Eight of these a year hold the axle and motor of a small rover's wheel drive. Datum: the axle's axis on the front face, z outboard.

A 6 mm axle runs in two flanged bearings, 10 mm outside and 3 mm wide in all, with 11.2 mm flanges 0.6 mm thick. The wheel's middle is at z = 16 and takes 7 N upward. The motor's shaft is parallel, at x = -12.75. Its body is 10 × 12 mm (x by y) and 24 long, with a 4 mm boss and two M1.6 threads at y = ±4.5. The 10 mm shaft must reach through a bearing at z = 5.3 to 8.3. The motor must come out rearward with the axle in place.

A gear cover sits in front, on 2.5 mm dowels at (-22.5, 8.5) and (8.5, 8.5), with M2 screws at (-12.75, ±8.7). From behind come M2 screws at x = 8 and -22, y = ±8, and at (-4, ±6.7).

The block slides into a sleeve 36.4 × 22.4 mm, from x = -25.2 to 11.2, with a rib of 1.9 mm radius centred at x = -25. About 15 mm of depth is free.

Gear centres and bearing alignment decide this part, so it is milled from 6061 aluminium. The bearing bore, motor holes and dowel holes are cut in one set-up, which keeps their spacing true.

The block is 13.5 mm deep. One straight 10 mm H7 bore takes both bearings, which stop on their flanges at the two faces, so no inner shoulder is needed. Their centres lie 11.7 mm apart, and a bump puts 7 × 28.6 / 11.7 = 17 N on the outer one.

The motor enters a pocket from behind and is screwed to a 1.5 mm floor. The shaft's end then reaches z = 8.5, just past its bearing. Two countersunk screws centre the motor. The pocket leaves 1.95 mm of wall beside the bearing bore.

The outline is 36 × 22 mm, for 0.2 mm of play in the sleeve, and a groove of 2.1 mm radius clears the rib. The dowels are tight here, in reamed holes 3.5 mm deep.

The model, in build123d:

```python
"""Bearing block. z = 0 is the face that the cover lies on. One bore takes both wheel bearings, and the motor is screwed to the floor of its pocket."""

from build123d import *

HANG = Align.CENTER, Align.CENTER, Align.MAX
CASE_H, CASE_X0, CASE_R = 22, -25, 1.5
CASE_X1 = CASE_H / 2
KEY_D = 4.2  # a groove down the motor's end takes the sleeve's rib, so the drive goes in one way only
MODULE = 0.5
PINION_TEETH = 17
GEAR_TEETH = 34
MOTOR_X = -MODULE * (PINION_TEETH + GEAR_TEETH) / 2
BLOCK_T = 13.5
FLOOR_T = 1.5
BEARING_D = 10
WINDOW_L, WINDOW_W, WINDOW_R = 11.6, 13.6, 2.1  # the motor's pocket
DOWELS = ((-22.5, 8.5), (8.5, 8.5))
DOWEL_D = 2.5
DOWEL_DEPTH = 3.5
DOWEL_DRILL = 2.3
DOWEL_TIGHT = DOWEL_D - 0.02
COVER_SCREWS = ((MOTOR_X, -8.7), (MOTOR_X, 8.7))
CASE_SCREWS = [(x, y) for x in (8, -22) for y in (-8, 8)]
SENSOR_SCREWS = (-4, -6.7), (-4, 6.7)
TAP_DEPTH, TAP_DRILL, TAP_DRILL_DEPTH = 5.5, 1.6, 7
MOTOR_APART = 9
MOTOR_SCREWS = (MOTOR_X, -MOTOR_APART / 2), (MOTOR_X, MOTOR_APART / 2)  # clear of the axle's gear, so the motor comes out with the axle in place
MOTOR_HOLE, MOTOR_SINK, BOSS_HOLE = 1.8, 3.6, 4.2  # the two sunk screws centre the motor


def case_outline(grow=0, keyed=True):
    """The block's section; grow adds material all round, and keyed cuts the groove for the sleeve's rib."""
    with BuildSketch(mode=Mode.PRIVATE) as outline:
        with Locations(((CASE_X0 + CASE_X1) / 2, 0)):
            RectangleRounded(CASE_X1 - CASE_X0 + 2 * grow, CASE_H + 2 * grow, max(CASE_R + grow, 0.5))
        if keyed:
            with Locations((CASE_X0, 0)):
                Circle(KEY_D / 2 - grow, mode=Mode.SUBTRACT)
    return outline.sketch


with BuildPart() as block:
    with BuildSketch():
        add(case_outline())
        Circle(BEARING_D / 2, mode=Mode.SUBTRACT)
    extrude(amount=-BLOCK_T)
    chamfer([e for e in block.edges().filter_by(GeomType.CIRCLE) if abs(e.radius - BEARING_D / 2) < 0.01], 0.2)
    with BuildSketch(Plane.XY.offset(-FLOOR_T)):
        with Locations((MOTOR_X, 0)):
            RectangleRounded(WINDOW_L, WINDOW_W, WINDOW_R)
    extrude(amount=-BLOCK_T, mode=Mode.SUBTRACT)
    with Locations((MOTOR_X, 0)):
        Hole(BOSS_HOLE / 2)
    with Locations(*MOTOR_SCREWS):
        CounterSinkHole(MOTOR_HOLE / 2, MOTOR_SINK / 2, 2 * FLOOR_T, counter_sink_angle=90)
    with Locations(*DOWELS):
        Cylinder(DOWEL_TIGHT / 2, DOWEL_DEPTH, align=HANG, mode=Mode.SUBTRACT)
        Cylinder(DOWEL_DRILL / 2, DOWEL_DEPTH + 1, align=HANG, mode=Mode.SUBTRACT)
    with Locations(*COVER_SCREWS, *[Location((x, y, -BLOCK_T), (180, 0, 0)) for x, y in (*CASE_SCREWS, *SENSOR_SCREWS)]):
        Cylinder(1, TAP_DEPTH, align=HANG, mode=Mode.SUBTRACT)
        Cylinder(TAP_DRILL / 2, TAP_DRILL_DEPTH, align=HANG, mode=Mode.SUBTRACT)

result = block.part
```
